A folding hand crank racks a circuit breaker in and out; this is the half that enters the screw. The screw's hexagon socket is 6.1 mm across flats and 10 deep, with its mouth 6 mm behind the front panel, and takes 4 N m. The other half, a 12 mm round arm with a 24.4 mm knob at its end, hinges on a 4 mm cross pin, 93 mm from the knob's middle. Its tongue is 4 mm thick and 12 wide, ends 5.5 mm past the pin with its corners rounded at 5.5 mm, so that they swing at 6, has its shoulder 8 mm on the other side, and carries a 0.5 mm spring washer on each face. Folded square, arm and knob must turn clear of a fascia that comes up to 61 mm ahead of the panel. Straight, the crank is stored in a 12.4 mm bore. 4,000 a year.

Clearance sets the length. The pin sits 95 mm from the hexagon's tip; with 10 mm in the socket it stands 79 mm ahead of the panel, and the knob passes the fascia with 79 - 12.2 - 61 = about 6 mm to spare.

I turn the rod from C45 at 12 mm, which slides into the storage bore, and mill an 18 mm long hexagon of 6 mm on its end. At 4 N m the hexagon sees about 4,000 / (0.188 x 6³) = 98 MPa of twist. The push on the knob, 4,000 / 93 = 43 N, also bends it at the socket's mouth, 79 + 6 = 85 mm from the pin, with 43 x 85 / (0.104 x 6³) = 163 MPa, as two of its corners point along the cross pin, the way the push goes. Together that makes at most √(163² + 3 x 98²) = about 235 MPa, which the hexagon would bear even unhardened, as C45 then yields at some 340. It is hardened, because its corners work like a key's.

The other end is a milled fork. The tongue and both washers, pressed flat, fill 4 + 2 x 0.5 = 5 mm. A gap of 5 mm would leave the washers no spring, and a tongue slightly over size would not go in, so the gap is 5.3 mm, which keeps each washer 0.15 mm short of flat. The fork's floor lies 6.05 mm from the pin, just beyond the tongue's half width, so that the arm can fold square. The rod ends 5 mm past the pin: its corners then swing at just over 7 mm and miss the arm's shoulder at 8.

The model, in CadQuery:

```python
"""Crank rod. The crank is stored straight and folds at its knuckle, where two wave washers hold it.
z = 0 is the front panel's face when the crank is stored, and z runs back to the hexagon's tip."""

from math import cos, radians
import cadquery as cq

CRANK_KEY = 6
CRANK_KNUCKLE = 88
CRANK_SHOULDER = 165
FORK_GAP = 5.3  # the tongue's 4, two washers of 0.5, and 0.3 that keeps these springy
FORK_FLOOR = CRANK_KNUCKLE + 6.05

rod = (
    cq.Workplane("XY", origin=(0, 0, CRANK_KNUCKLE - 5))
    .circle(12 / 2)
    .extrude(CRANK_SHOULDER - (CRANK_KNUCKLE - 5))
    .faces("<Z or >Z")
    .edges()
    .chamfer(0.4)
)

key = (
    cq.Workplane("XY", origin=(0, 0, CRANK_SHOULDER))
    .polygon(6, CRANK_KEY / cos(radians(30)))
    .extrude(18)
)

fork = cq.Workplane("XY", origin=(0, 0, CRANK_KNUCKLE - 6)).box(
    FORK_GAP, 14, FORK_FLOOR - (CRANK_KNUCKLE - 6), centered=(True, True, False)
)

pivot = cq.Workplane("YZ", origin=(0, 0, CRANK_KNUCKLE)).circle(4 / 2).extrude(6, both=True)

result = rod.union(key).cut(fork).cut(pivot)
```
